A polishing head has two drives standing above its carriage. They need a floor, which also keeps fingers off the belt below.

Datum: the carriage's back face and top edge, and the middle of the surrounding box's width. The carriage is 16 mm thick there and can take M6 threads within 125 mm of the centre. The spin axis is 104 mm forward; its bearing post has a 36 mm spigot, 3 mm long, and four M5 screws on a 47 mm circle, with a shaft through it, 12 mm across in the post and 16 mm below it. The orbit gearbox stands 50.7 mm forward and 100.3 mm sideways, with a 40 mm pilot, 3 mm long, four M5 screws on a 52 mm circle, and a 14 mm shaft that goes down to its pulley. It must move 1.5 mm each way to tension its belt.

The surrounding box is 216 mm deep from the datum and 296 mm wide inside. The belt runs 8 mm below the top edge, its pulleys reach to 5 mm below it, and it pulls the orbit gearbox with 300 N at the rated torque and 520 N at the peak. One a year.

One plate carries both drives and passes the belt's pull on to the carriage. It is milled from 12 mm 6061-T6, as it rides on the moving carriage.

At 212 by 288 mm it fills the box but for 4 mm at the front and sides, which leaves no opening for a finger above the belt. Five sunk M6 screws, 60 mm apart, hold it down on the carriage's 16 mm edge; the rest overhangs.

The spin axis gets a 36 mm recess, 3 mm deep, over a 24 mm hole, and four M5 threads, so the post is centred and stays put. At the orbit gearbox, the pilot's recess and the four screw holes are slots that run along the belt, with 1.5 mm of travel each way. The gearbox slides to tension the belt and can't wander sideways.

CAD program (CadQuery, mm):

```python
"""Shelf. Carries both drives, and fills the box to guard the belt; the orbit gearbox slides in slots to tension it.
x runs forward, y sideways and z up; the carriage's back face is x = 160, its top edge z = 88, and the middle of the box's width y = 0."""

import cadquery as cq

CLEAR = {4: 4.5, 5: 5.5, 6: 6.6, 8: 9, 10: 11, 12: 13.5, 16: 17.5, 20: 24}
COUNTERBORE = {4: 8, 5: 10, 6: 11, 8: 15, 12: 20, 16: 26}
LEAD_IN = 0.5  # chamfer on bores, spigots and shaft ends
BLOCK_H = 30
PILOT_L = 4
KNUCKLE_END = 95
TOOL_FLANGE_T = 18
TOOL_GAP = 1
SPINDLE_X = 264
BACK_T = 20
BACK_HALF = 148
BOX_FRONT = 378
BOX_T = 2
CARRIAGE_T = 16
CARRIAGE_Z = (-85, 88)
SHELF_T, SHELF_GAP, SHELF_SCREWS = 12, 4, (-120, -60, 0, 60, 120)
ORBIT_CENTRES = 113.6
ORBIT_TENSION = 1.5
ORBIT_ANGLE = 118
GEARBOX_PILOT = 40
GEARBOX_PCD = 52
SMALL_SHOULDER = 24
PEDESTAL_PCD = 47
TOOL_FACE = KNUCKLE_END + TOOL_FLANGE_T
BACK_X = TOOL_FACE - PILOT_L + TOOL_GAP
CARRIAGE_X = BACK_X + BACK_T + BLOCK_H
SHELF_TOP = CARRIAGE_Z[1] + SHELF_T

SHELF_HOLES = [(CARRIAGE_X + CARRIAGE_T / 2, y) for y in SHELF_SCREWS]
top = cq.Workplane("XY", origin=(0, 0, SHELF_TOP))
rotor_axis = cq.Workplane("XY", origin=(SPINDLE_X, 0, SHELF_TOP))
pinion_axis = rotor_axis.transformed(rotate=(0, 0, ORBIT_ANGLE - 90)).center(0, ORBIT_CENTRES)  # its y runs along the belt

shelf = (
    cq.Workplane("XY", origin=(CARRIAGE_X, 0, CARRIAGE_Z[1]))
    .box(BOX_FRONT - BOX_T - SHELF_GAP - CARRIAGE_X, 2 * (BACK_HALF - SHELF_GAP), SHELF_T, centered=(False, True, False))
    .edges("|Z")
    .fillet(5)
)

shelf = shelf.copyWorkplane(top).pushPoints(SHELF_HOLES).cboreHole(CLEAR[6], COUNTERBORE[6], 6 + 0.5)

shelf = (
    shelf.copyWorkplane(rotor_axis)
    .pushPoints([(0, 0)])
    .cboreHole(SMALL_SHOULDER, GEARBOX_PILOT - 4, 3)
    .edges(cq.selectors.NearestToPointSelector((SPINDLE_X, 0, SHELF_TOP)))
    .chamfer(LEAD_IN)
)
shelf = shelf.copyWorkplane(rotor_axis).polarArray(PEDESTAL_PCD / 2, 45, 360, 4).hole(5)

shelf = shelf.copyWorkplane(pinion_axis).pushPoints([(0, 0)]).hole(SMALL_SHOULDER)
shelf = (
    shelf.copyWorkplane(pinion_axis)
    .pushPoints([(0, 0)])
    .slot2D(2 * ORBIT_TENSION + GEARBOX_PILOT + 0.1, GEARBOX_PILOT + 0.1, 90)
    .cutBlind(-PILOT_L)
)
shelf = (
    shelf.copyWorkplane(pinion_axis)
    .polarArray(GEARBOX_PCD / 2, 45, 360, 4, rotate=False)
    .slot2D(2 * ORBIT_TENSION + CLEAR[5], CLEAR[5], 90)
    .cutBlind(-SHELF_T)
)

result = shelf
```
